A toy robot shuffles along on small wheels that roll forward and lock backward. Take the wheel's centre as datum.

It is fixed to a 2 mm steel axle, 22 long, that turns in plastic saddles. The well around it is 16.4 wide. Two rubber tyres, 14 outside, 9.6 bore and 5.6 wide, are stretched on and leave the middle free. There a pawl, 2.8 wide, drops by its own weight from a pivot 10 behind and 6.6 above the axle. It must catch within 3.5 mm of rolling back, and nothing but rubber may touch the floor, even with the tyres squeezed by 0.5.

The robot weighs 4.5 N. With a grip of 0.8, at most 3.6 N pushes back on one wheel. Floors are dusty. 400,000 a year.

Catching within 3.5 mm on a 14 mm tyre needs at least π × 14/3.5 = 12.6 teeth, so the ratchet has 13. They rise slowly from 5.2 to 6.2 mm radius and fall almost radially. The pawl rides up going forward and locks going back. The tips stay 0.8 mm inside the tyre's tread.

At 3.6 N on the tyre, a tooth carries 3.6 × 7/5.7 = 4.4 N, little for its 4 mm width. Acetal is hard and slippery enough for the pawl to slide over it, and one moulding gives hub, ratchet and tyre seats.

The seats are about 10 mm across, which stretches the tyres by about 4% so that they grip. The ratchet between them also keeps them apart. A solid hub would sink, so both ends are cored down to a 1.8 mm web, which leaves walls of about 1.3 mm. The 1.97 mm bore is pressed on the axle.

The part in CadQuery (millimetres):

```python
"""Wheel, about its centre: the axle lies along Z, X is forward and Y up."""

import math
import cadquery as cq

RIB_DRAFT = 0.6
PRESS = 0.03
SHAFT_D = 2
SEAT_D = 10
WHEEL_HALF = 8
RATCHET_HALF = 2
RATCHET_TEETH = 13
RATCHET_ROOT = 5.2
RATCHET_TIP = 6.2


def polar(radius, angle):
    return (radius * math.cos(math.radians(angle)), radius * math.sin(math.radians(angle)))


# Half of the seat, narrowing by its draft toward the end
seat_r = (SEAT_D + 0.1) / 2
end_r = seat_r - WHEEL_HALF * math.tan(math.radians(RIB_DRAFT))
seat = (
    cq.Workplane("XZ")
    .polyline([(0, 0), (seat_r, 0), (end_r, WHEEL_HALF), (0, WHEEL_HALF)])
    .close()
    .revolve(360, (0, 0), (0, 1))
)

# Ring-shaped pocket between the hub and the seat
pocket = (
    cq.Workplane("XZ")
    .polyline([(2.3, 0.9), (2.15, WHEEL_HALF + 1), (3.8, WHEEL_HALF + 1), (3.6, 0.9)])
    .close()
    .revolve(360, (0, 0), (0, 1))
)

# Ratchet ring around the middle
step = 360 / RATCHET_TEETH
teeth = [
    polar(r, 100 + k * step + turn)
    for k in range(RATCHET_TEETH)
    for r, turn in ((RATCHET_ROOT, 0), (RATCHET_TIP, step - 4), (RATCHET_TIP, step - 0.5))
]
ratchet = (
    cq.Workplane("XY", origin=(0, 0, -RATCHET_HALF))
    .polyline(teeth)
    .close()
    .circle(4)
    .extrude(2 * RATCHET_HALF)
)

shaft = cq.Workplane("XY").circle((SHAFT_D - PRESS) / 2).extrude(9, both=True)

result = seat.cut(pocket).mirror("XY", union=True).union(ratchet).cut(shaft)
```
